Inside a spraying drone's body the flight controller, 66 x 40 mm and stuck down with its centre 24 mm ahead of the aircraft's centre, needs a flat, non-conducting base, because 44 V leads run close by. The base rests on a metal cross whose arms point along the diagonals and end 65 mm from the centre; it is held by four M3 screws, the first 35.4 mm to the right and 48.1 mm forward and the others at quarter turns from it, and it carries a second plate on four M3 pillars at 50 mm each way, screwed from below. Signal leads drop through it into the cross's 36 mm central opening, the body leaves 90 mm each way from the centre, everything on it weighs about 0.2 kg, and 1,000 are needed yearly.

A flat sheet does all of this. Phenolic laminate insulates, and at 2 mm it is stiff enough for 0.2 kg, or 6 N in a 3 g landing. It is routed to outline from sheet, with no tool to pay for.

The plate is 124 mm square with 14 mm corner radii. The pillar holes lie 71 mm from the centre on the diagonals, beyond the 65 mm ends of the cross, so the screw heads underneath hang free while the plate lies flat on the metal. All eight screw holes are 3.4 mm.

The lead hole is 20 mm across and sits 9 mm behind the centre. There it still opens into the cross's 36 mm eye, and its front edge stays 3 mm clear of the controller.

The part in FreeCAD (millimetres):

```python
"""Controller plate."""

import FreeCAD as App
import Part
from FreeCAD import Vector

ARM_ANGLES = (45, 135, 225, 315)
CLEAR = {3: 3.4, 4: 4.5}
Z = Vector(0, 0, 1)
DECK_SCREW = (59, 9)
DECK_T = 2
DECK_HALF = 62
SHIELD_POST = 50
DECK_EYE = (0, -9)
DECK_EYE_D = 20


def plate(half, corner_r, thickness, holes):
    body = Part.makeBox(2 * half, 2 * half, thickness, Vector(-half, -half, 0))
    corners = [e for e in body.Edges if e.BoundBox.ZLength > thickness / 2]
    body = body.makeFillet(corner_r, corners)
    return body.cut([Part.makeCylinder(d / 2, thickness, Vector(x, y, 0)) for x, y, d in holes])


def deck_screws():
    return [App.Rotation(Z, a).multVec(Vector(*DECK_SCREW, 0)) for a in ARM_ANGLES]


SHIELD_POSTS = [(x, y) for x in (SHIELD_POST, -SHIELD_POST) for y in (SHIELD_POST, -SHIELD_POST)]

holes = [*((p.x, p.y, CLEAR[3]) for p in deck_screws()), *((*p, CLEAR[3]) for p in SHIELD_POSTS), (*DECK_EYE, DECK_EYE_D)]

result = plate(DECK_HALF, 14, DECK_T, holes)
Part.show(result)
```
